- The bar by which a pool robot is lifted, full of water, with one hand.
- Load: 270 N at mid-length, carried by two arms 324 mm apart.
- Ends: each sits in an ASA socket 32.1 mm across and 14 deep, and is sealed in it all round with solvent cement. The sockets' floors are 220 mm apart and closed.
- On each floor stand two prongs, 2.2 mm apart and 4 high, between 10.8 and 13.4 mm from the axis. The bar must set both sockets at the same angle by them.
- It should also add at least 1 N of net lift in water, as its height helps to keep the robot upright.
- Down to 5 m of chlorinated water; sun; bare wet hands.
- 20,000 a year.

A constant section does everything asked here, so I saw the part from an extruded ASA tube; a long hollow moulding would need draft and a long core.

The sockets set 32 mm outside, a good size for the hand. With a 2 mm wall the section modulus is about 1,330 mm³. As a beam between the arms it sees 270 × 324 / 4 / 1,330 = 16 MPa, less than half of what ASA bears.

Closed by the sockets and their cement, the tube displaces 177 cm³ and weighs about 46 g, so it lifts with 1.3 N. At 5 m the water squeezes its wall with only 0.4 MPa.

One rib, 2 mm wide and 2.6 high, runs along the inside. It slides between the prongs at both ends, and because it is extruded straight it lines up the sockets at no extra cost.

CAD program (CadQuery, mm):

```python
"""Grip tube."""

import cadquery as cq

ARM_Y = 162
SHELL_END = 52
GRIP_D = 32
GRIP_WALL = 2
GRIP_KEY = (2, 2.6)
GRIP_LENGTH = 2 * (ARM_Y - SHELL_END)

key = cq.Workplane("XY", origin=(0, GRIP_D / 2 - GRIP_WALL - GRIP_KEY[1], 0)).box(
    GRIP_KEY[0], GRIP_KEY[1] + 1, GRIP_LENGTH, centered=(True, False, True)
)

tube = (
    cq.Workplane("XY", origin=(0, 0, -GRIP_LENGTH / 2))
    .circle(GRIP_D / 2)
    .circle(GRIP_D / 2 - GRIP_WALL)
    .extrude(GRIP_LENGTH)
    .union(key)
)

result = tube
```
